Bare 0.7 mm heater wires, live at up to 55 V and 1700 °C, run up and down round a crucible in ultra-high vacuum and must be kept apart by six identical insulators per furnace, 1200 a year, that give off no oxygen. Thirty runs pass through each at 15.6 mm radius, free to slide as they grow: ten between each pair of tie rods, 10 degrees apart, the first 15 degrees from a rod. The three 1 mm tie rods stand at 17.4 mm radius, 120 degrees apart, with 1.8 mm spacers above and below; 8 degrees past one rod, towards the next run, two 1.2 mm sensor sleeves pass all but the top insulator side by side, centred at 16.8 mm radius. The crucible, up to 27.8 mm across, slides through the middle, a shield of 37.5 mm bore surrounds it all, and two insulators each carry a heater, about 0.1 N.

Alumina touching wire this hot would give off oxygen, so the ring is pyrolytic boron nitride, which insulates and contains none. It is deposited from vapour as a flat plate, which suits a thin ring of one thickness, then ground and drilled.

The 28.4 mm bore clears the crucible by at least 0.3 mm all round and leaves 0.95 mm of material inside the wire holes. The outside, 37.3 mm, fits the shield with 0.1 mm all round, so the shield can steady the ring sideways.

Wire holes are 0.9 mm, 0.2 mm over the wire, so the runs slide as they grow. Neighbouring holes keep 1.8 mm of ceramic between them. The tie-rod holes are 1.1 mm and stand 0.7 mm inside the rim. The two sleeves touch, so their 1.3 mm holes run into one opening.

With only 0.1 N of wire to carry, 1 mm of thickness is enough. All 30 wire holes are in every ring, so one drilling jig serves all six.

CAD program (CadQuery, mm):

```python
"""Heater ring."""

from math import cos, radians, sin

import cadquery as cq

RING_D = 37.3
RING_BORE = 28.4
RING_T = 1
TIE_ROD_D = 1
TIE_ROD_R = 17.4
TIE_ROD_ANGLES = (45, 165, 285)
FILAMENT_R, FILAMENT_HOLE, RUN_STEP = 15.6, 0.9, 10
LEAD_ANGLE = -45
RUN_ANGLES = [a for a in range(LEAD_ANGLE + RUN_STEP // 2, LEAD_ANGLE + 360, RUN_STEP) if all(abs(a - rod) > RUN_STEP for rod in TIE_ROD_ANGLES)]
TUBE_PLAY = 0.1
LIP_TC_R, LIP_TC_ANGLE = 16.8, 53
HOT_SLEEVE_D = 1.2


def polar(r, angle):
    return (r * cos(radians(angle)), r * sin(radians(angle)))


TIE_RODS = [polar(TIE_ROD_R, a) for a in TIE_ROD_ANGLES]
FILAMENTS = [polar(FILAMENT_R, a) for a in RUN_ANGLES]

HOT_SLEEVES = (
    cq.Workplane("XY")
    .pushPoints([(LIP_TC_R, side * HOT_SLEEVE_D / 2) for side in (-1, 1)])
    .cylinder(RING_T, (HOT_SLEEVE_D + TUBE_PLAY) / 2, centered=(True, True, False))
    .rotate((0, 0, 0), (0, 0, 1), LIP_TC_ANGLE)
)

result = (
    cq.Workplane("XY")
    .circle(RING_D / 2)
    .circle(RING_BORE / 2)
    .pushPoints(FILAMENTS)
    .circle(FILAMENT_HOLE / 2)
    .pushPoints(TIE_RODS)
    .circle((TIE_ROD_D + TUBE_PLAY) / 2)
    .extrude(RING_T)
    .cut(HOT_SLEEVES)
)
```
